Upper deck of a seeding drone's body, 40 mm above the lower deck. Datum: body centre; x right as seen from the front, y aft, z up; mm.
- Six arm roots, 44 wide. Outer faces at radius 290 (0°, 180°) and 330 (60°, 120°, 240°, 300°). M5 threads 8 and 36 inboard, ±16.5 across.
- Walls 2.28 thick, mirrored about both axes, each with two 16 mm tabs at ±s from its middle: (-102,160)-(102,160), s 50.5; (102,160)-(126.5,257.2), s 24.6; (159.5,238.2)-(163,75.2), s 40.3; (163,75.2)-(246,19), s 24.6.
- M4 pillars: (0 and ±95, ±144), (±137,-35).
- Hatch cover 232 x 194 at (0,-10); M3 at (±110; -80,-10,60), (±42; -101,81). Plugs below reach x ±102.
- Latch M3: (-133,-18), (133,-52).
- Battery socket 40 x 16 at (0,110), floating 1.5.
- Grommets: 9.5 at (±239,0), 6 at (138,-228).

Each motor lifts 220 N at radius 900. Outdoors. 50 yearly.

The plate is the compression flange for every arm. A side arm's thrust acts 632 mm beyond the middle of its root screws; over 42.3 mm between the plates' middles that makes 220 x 632 / 42.3 = 3.3 kN.

I use 2.28 mm 7075. Through an ear's inner screw holes, (48 - 11) x 2.28 mm leaves 84 mm², so the stress is 39 MPa. Buckling matters more than strength, so the walls' tabs enter 28 slots with 0.2 mm play and are bonded there.

Everything lies in one plane. Laser cutting therefore makes outline, slots and holes in one go, with no tooling for 50 a year.

The hatch opening is 208 x 170 mm: wide enough to reach the outermost plugs, with a 12 mm lap under the cover. Its 15 mm corners spread the stress. The socket's opening is 43 x 19 mm, which leaves its 1.5 mm float. Twelve 4.2 mm holes take pressed-in M3 nuts, since the sheet is too thin for a good thread.

The part in FreeCAD (millimetres):

```python
"""Top plate. z = 0 is its underside, 20 above the body's centre; x and y are the body's."""

import math
import FreeCAD as App
import Part
from FreeCAD import Vector


def sin(degrees):
    return math.sin(math.radians(degrees))


def cos(degrees):
    return math.cos(math.radians(degrees))


CLEAR = {3: 3.4, 4: 4.5, 5: 5.5, 6: 6.6}
CLINCH = {3: (4.2, 6.3, 1.5), 4: (5.4, 7.9, 2)}  # self-clinching nuts: hole, diameter and height
ARMS = 6
SIDE_ROOT_R, SLANT_ROOT_R = 290, 330  # outer faces of the arm roots
PLATE_T = 2.28
END_WALL_X, END_WALL_Y, SIDE_WALL_X, WALL_AT_ROOT = 102, 160, 163, 19
PLATE_MARGIN, EAR_HALF, WALL_TRIM = 4.5, 24, 0.95
TAB_L, TAB_PLAY = 16, 0.2
HATCH_W = 208
HATCH_L = 170
HATCH_Y = -10
HATCH_LAP = 12
HATCH_SCREWS = [(side * x, HATCH_Y + y) for side in (-1, 1) for x, y in [*(((HATCH_W + HATCH_LAP) / 2, y) for y in (-70, 0, 70)), *((42, end * (HATCH_L + HATCH_LAP) / 2) for end in (-1, 1))]]
GUIDE_Y = 144
GUIDE_SCREW_X = (-95, 0, 95)
LATCH_X = 137
LATCH_Y = -35
LATCH_SCREW = (-4, -17)
SPACERS = [(x, sy * GUIDE_Y) for sy in (-1, 1) for x in GUIDE_SCREW_X] + [(sx * LATCH_X, LATCH_Y) for sx in (-1, 1)]
SOCKET_Y = 110
SOCKET_NOSE = (40, 16, 21)
SOCKET_FLOAT = 1.5
COAX_X = 239
COAX_HOLE = 9.5
PUCK_PORT = (138, -228)
PUCK_PORT_D = 6
ROOT_L = 44
ROOT_SCREW_X = (-8, -36)
ROOT_SCREW_Y = 16.5


def both(half):
    return -half, half


def root_radius(arm):
    return SLANT_ROOT_R if arm % 3 else SIDE_ROOT_R


def at_root(arm, x, y):
    """A point given along and across an arm from its root's face, in the plan of the body."""
    r, angle = root_radius(arm) + x, 360 / ARMS * arm
    return r * cos(angle) - y * sin(angle), r * sin(angle) + y * cos(angle)


def wall_lines():
    """The middle lines of the walls in the rear right quarter."""
    cheek = (END_WALL_X, END_WALL_Y), at_root(1, -ROOT_L, WALL_AT_ROOT)
    ear_end = at_root(0, -ROOT_L, WALL_AT_ROOT)
    waist = SIDE_WALL_X, ear_end[1] + math.sqrt(math.dist(*cheek) ** 2 - (ear_end[0] - SIDE_WALL_X) ** 2)
    return {"end": ((-END_WALL_X, END_WALL_Y), cheek[0]), "cheek": cheek, "side": (at_root(1, -ROOT_L, -WALL_AT_ROOT), waist), "ear": (waist, ear_end)}


def wall_length(kind):
    return math.dist(*wall_lines()[kind]) - 2 * WALL_TRIM


def wall_spots(kind):
    """Middle and heading of each wall of that kind."""
    (x0, y0), (x1, y1) = wall_lines()[kind]
    mirrors = [(1, -1), (1, 1)] if kind == "end" else [(1, 1), (-1, 1), (-1, -1), (1, -1)]
    return [(sx * (x0 + x1) / 2, sy * (y0 + y1) / 2, math.degrees(math.atan2(sy * (y1 - y0), sx * (x1 - x0)))) for sx, sy in mirrors]


def tab_slots():
    """Middle and heading of the slot for each tab."""
    return [(x + s * cos(heading), y + s * sin(heading), heading) for kind in wall_lines() for x, y, heading in wall_spots(kind) for s in both(wall_length(kind) / 4)]


def round_corners(solid, radius):
    return solid.makeFillet(radius, [e for e in solid.Edges if e.BoundBox.ZLength > PLATE_T / 2])


def block(length, width, x, y, heading=0):
    """A cutter through the plate, centred on x, y."""
    box = Part.makeBox(length, width, PLATE_T + 2, Vector(-length / 2, -width / 2, -1))
    box.rotate(Vector(0, 0, 0), Vector(0, 0, 1), heading)
    box.translate(Vector(x, y, 0))
    return box


def holes(diameter, spots):
    return [Part.makeCylinder(diameter / 2, PLATE_T + 2, Vector(x, y, -1)) for x, y in spots]


def body_plate():
    """The outline of both plates, with the slots for the walls' tabs and the holes that they share."""
    waist = wall_lines()["ear"][0]
    quarter = [at_root(0, -0.5, EAR_HALF), at_root(0, -ROOT_L, EAR_HALF), (waist[0] + PLATE_MARGIN, waist[1] + 3), at_root(1, -ROOT_L, -EAR_HALF), at_root(1, -0.5, -EAR_HALF),
               at_root(1, -0.5, EAR_HALF), at_root(1, -ROOT_L, EAR_HALF), (END_WALL_X - 3.5, END_WALL_Y + PLATE_MARGIN)]
    rear = quarter + [(-x, y) for x, y in reversed(quarter)]
    points = [Vector(x, y, 0) for x, y in rear + [(x, -y) for x, y in reversed(rear)]]
    outline = Part.Face(Part.makePolygon(points + points[:1]))
    body = round_corners(outline.extrude(Vector(0, 0, PLATE_T)), 3)
    cutters = [block(TAB_L + TAB_PLAY, PLATE_T + TAB_PLAY, x, y, heading) for x, y, heading in tab_slots()]
    cutters += holes(CLEAR[5], [at_root(arm, x, y) for arm in range(ARMS) for x in ROOT_SCREW_X for y in both(ROOT_SCREW_Y)])
    cutters += holes(CLEAR[4], SPACERS)
    return body.cut(cutters)


LATCH_SCREWS = [(side * (LATCH_X + LATCH_SCREW[0]), LATCH_Y + side * LATCH_SCREW[1]) for side in (-1, 1)]

openings = [
    round_corners(block(HATCH_W, HATCH_L, 0, HATCH_Y), 15),
    round_corners(block(SOCKET_NOSE[0] + 2 * SOCKET_FLOAT, SOCKET_NOSE[1] + 2 * SOCKET_FLOAT, 0, SOCKET_Y), 3 + SOCKET_FLOAT),
]
openings += holes(CLINCH[3][0], HATCH_SCREWS + LATCH_SCREWS)
openings += holes(COAX_HOLE, [(-COAX_X, 0), (COAX_X, 0)])  # passes an SMA plug
openings += holes(PUCK_PORT_D, [PUCK_PORT])

result = body_plate().cut(openings)
Part.show(result)
```
